Hydraulic motors leave the factory with traces of oil inside and travel in dusty vans. Their hose ports must stay clean until a fitter opens them by hand and throws the closures away.

- Port: G 3/8 female thread, 16.66 × 1.337, at least 12 deep, in a round seat of Ø24 sunk 0.4.
- Two ports lie side by side, 31 between centres, and fingers must get round each closure.
- No pressure; mineral oil, knocks, −20 to 50 °C.
- It must not shed chips or fibres into the port.
- Two per motor: 6,000 a year, at the lowest cost.

At 6,000 a year a thrown-away closure should come out of a mould finished. I use HDPE, which stands oil and knocks and does not shed.

The cap is Ø23, so it drops into the Ø24 seat and leaves 8 mm between neighbours for fingers. It is 9 high with 96 fine ribs for grip. The shank is 9 long, under seven turns of thread, which is plenty to keep dirt out and quick to undo.

Solid, it would sink and cool slowly. So the shank is cored from below to a 2.5 wall, and the cap is a rim and a hub on a 2 mm floor, joined by four spokes 1.8 thick. The walls stay near 2 throughout, with 1° of draft. The gate sits in a dimple on the hub, where its stub does not stand proud. The mould parts under the cap, and the plug is unscrewed from the threaded half.

The model, in build123d:

```python
"""Port plug."""

from math import cos, radians, sin, tan
from build123d import *

G38 = (16.662, 1.337, 15)
CAP_D = 23
CAP_H = 9
RIBS = 96
RIB_H = 0.3
HUB_D = 9.4
RIM_D = 18.4
SPOKE_W = 1.8
GATE_D = 1
PLUG_L, PLUG_WALL, DRAFT = 9, 2, 1
DOWN = (Align.CENTER, Align.CENTER, Align.MAX)


def polar(r, angle):
    return r * cos(radians(angle)), r * sin(radians(angle))


with BuildPart() as plug:
    with BuildSketch():
        Polygon([polar(CAP_D / 2 - RIB_H * (i % 2), 180 / RIBS * i) for i in range(2 * RIBS)], align=None)
    with BuildSketch(Plane.XY.offset(CAP_H)):
        Polygon([polar(CAP_D / 2 - CAP_H * tan(radians(DRAFT)) - RIB_H * (i % 2), 180 / RIBS * i) for i in range(2 * RIBS)], align=None)
    loft(ruled=True)
    with BuildSketch(Plane.XY.offset(CAP_H)):
        Circle(RIM_D / 2)
        Circle(HUB_D / 2, mode=Mode.SUBTRACT)
        Rectangle(CAP_D, SPOKE_W, mode=Mode.SUBTRACT)
        Rectangle(SPOKE_W, CAP_D, mode=Mode.SUBTRACT)
    extrude(amount=PLUG_WALL - CAP_H, taper=DRAFT, mode=Mode.SUBTRACT)
    Cylinder(G38[0] / 2, PLUG_L, align=DOWN)
    chamfer(plug.edges().group_by(Axis.Z)[0], 0.8)
    fillet(plug.edges().filter_by_position(Axis.Z, PLUG_WALL - 0.01, PLUG_WALL + 0.01), 0.5)
    # Shank and hub are cored from below; the gate lies in a dimple
    for d, start, depth in ((G38[0] - 2 * PLUG_WALL - 1, -PLUG_L, PLUG_L), (HUB_D - 2 * PLUG_WALL, 0, CAP_H - PLUG_WALL)):
        with BuildSketch(Plane.XY.offset(start)):
            Circle(d / 2)
        extrude(amount=depth, taper=DRAFT, mode=Mode.SUBTRACT)
        fillet(plug.edges(Select.LAST).group_by(Axis.Z)[-1], 0.5)
    with Locations((0, 0, CAP_H)):
        Cone(0.9, 1.1, 0.3, align=DOWN, mode=Mode.SUBTRACT)
        Cylinder(GATE_D / 2, 0.3, align=DOWN)

result = plug.part
```
